This gear passes the orbit drive of a fan from a pinion to a bevel at right angles. Heights are from the point where the two bevel axes meet. It turns on a fixed 6 mm steel dowel, between a seat at −21 mm and a lid boss at +0.2 mm. The steel pinion has 12 teeth of module 0.7, a 20° pressure angle and a profile shift of +0.3, on an axis 23.1 mm away; the ratio wanted is 4.5. Its teeth lie from −21 to −14 mm, and when the user stops the orbit it slides 4.5 mm upward and must stay in mesh. Above −4 mm a 15.9 mm collar turns on the pinion's axis, and round it, from −3 to +3 mm, a 31.2 mm worm wheel. The motor's 8 mm worm lies in line with the mating bevel, on the other side of this gear, between −4 and +4 mm, and ends 6.4 mm from this gear's axis. The mating bevel, in glass-filled nylon, has 18 teeth of module 1.5 and the same speed. Torque reaches 1.5 N m at about 6 rpm, in grease. The yearly number is 100,000.

Both sets of teeth sit on one body, so the torque passes between them without a joint. The 4.5 ratio gives 54 spur teeth. Their −0.3 shift matches the pinion's and keeps the 23.1 mm centre distance.

At 1.5 N m the spur teeth carry 79 N. On a 5.5 mm face that is about 50 MPa at the root, too near acetal's limit. With the pinion slid out only 2 mm of face is left, and the stress rises to about 140 MPa. Die-cast zinc bears both, and it runs against steel on one side and nylon on the other.

The bevel has 18 teeth between 9 and 14.5 mm from the meeting point, and the spur lies directly behind it. A hub runs from −20.8 to 0 mm, which leaves 0.4 mm of end play and a long bore, reamed to 6.1 mm, that keeps the gear from tipping. The back is cored out round the hub to keep the casting's walls even. Behind the bevel the core's corner at −16.5 mm stands at 10.9 mm radius, which leaves at least 1.5 mm of zinc under the tooth spaces, where the web and the rim have about 2 mm. A corner at 13.4 mm radius would leave only 0.5 mm at their heel.

The model, in FreeCAD:

```python
"""Compound gear."""

from math import acos, cos, degrees, pi, radians, sin, sqrt, tan

import FreeCAD as App
import Part
from FreeCAD import Vector

WALL = 2
DRAFT = 1
LEAST_DRAFT = 0.6
PLAY = 0.2
REAMED_PLAY = 0.1
SLOPE = tan(radians(DRAFT))
PRESSURE_ANGLE, BACKLASH = 20, 0.07  # each wheel's teeth are this much thinner
SPUR_M = 0.7
SPUR_TEETH = 54
SHIFT = 0.3
SPUR_W = 5.5
MITRE_M, MITRE_TEETH, MITRE_TOE, MITRE_HEEL, MITRE_R = 1.5, 18, 9, 14.5, 13.7
SEAT_Z = -21
AXLE_D = 6


def polar(r, angle):
    return Vector(r * cos(radians(angle)), r * sin(radians(angle)), 0)


def turned(*profile):
    """A solid of revolution about Z, from its (radius, Z) corners."""
    corners = [Vector(r, 0, z) for r, z in profile]
    face = Part.Face(Part.makePolygon(corners + corners[:1]))
    return face.revolve(Vector(0, 0, 0), Vector(0, 0, 1), 360)


def post(d, root, tip, slope=SLOPE):
    """A drafted round along Z, d across at its tip."""
    return turned((0, root), (d / 2 + abs(tip - root) * slope, root), (d / 2, tip), (0, tip))


def gear_outline(teeth, module, shift=0, mitre_at=0):
    """Involute teeth, the first along +X. With mitre_at: a mitre gear's section that far from its apex."""
    spread, alpha = sqrt(2) if mitre_at else 1, radians(PRESSURE_ANGLE)
    pitch, flank = spread * teeth * module / 2, []
    for height in (-1.25, 0, 1):
        r = pitch + (shift + height) * module
        roll = acos(min(pitch * cos(alpha) / r, 1))
        half = (module * (pi / 2 + 2 * shift * tan(alpha)) - BACKLASH) / (2 * pitch) + tan(alpha) - alpha - tan(roll) + roll
        flank.append((mitre_at * r / (2 * pitch - r) if mitre_at else r, degrees(half) * spread))
    root_r, root_angle = flank[0]
    edges = []
    for k in range(teeth):
        left, right = ([polar(r, 360 * k / teeth + side * a) for r, a in flank] for side in (1, -1))
        next_root = polar(root_r, 360 * (k + 1) / teeth - root_angle)
        edges += [
            Part.Arc(*right).toShape(),
            Part.makeLine(right[2], left[2]),
            Part.Arc(left[2], left[1], left[0]).toShape(),
            Part.makeLine(left[0], next_root),
        ]
    return Part.Wire(edges)


def mitre_teeth():
    sections = [
        gear_outline(MITRE_TEETH, MITRE_M, mitre_at=depth).translated(Vector(0, 0, -depth))
        for depth in (MITRE_TOE, MITRE_HEEL)
    ]
    blank = Part.makeCylinder(MITRE_R, 2 * MITRE_HEEL, Vector(0, 0, -2 * MITRE_HEEL))
    return Part.makeLoft(sections, True, True).common(blank)


def spur_teeth():
    outline = gear_outline(SPUR_TEETH, SPUR_M, -SHIFT)
    drafted = outline.makeOffset2D(-SPUR_W * tan(radians(LEAST_DRAFT)), join=2).Wires[0]
    sections = [
        outline.translated(Vector(0, 0, -MITRE_HEEL)),
        drafted.translated(Vector(0, 0, -MITRE_HEEL - SPUR_W)),
    ]
    return Part.makeLoft(sections, True, True)


back, hub, rim = -MITRE_HEEL - SPUR_W, AXLE_D / 2 + WALL, SPUR_M * SPUR_TEETH / 2 - 3
result = (
    mitre_teeth()
    .fuse(spur_teeth())
    .cut(turned((hub, back), (rim, back), (rim - 0.2, -MITRE_HEEL - WALL), (rim - 5, -MITRE_HEEL - WALL), (hub + 2, -MITRE_TOE - WALL),
                (hub + 0.3, -MITRE_TOE - WALL)))
    .fuse(post(2 * hub, -MITRE_TOE, 0))
    .fuse(Part.makeCylinder(hub, back - SEAT_Z - PLAY, Vector(0, 0, SEAT_Z + PLAY)))
    .cut(Part.makeCylinder((AXLE_D + REAMED_PLAY) / 2, -4 * SEAT_Z, Vector(0, 0, 2 * SEAT_Z)))
)
Part.show(result)
```
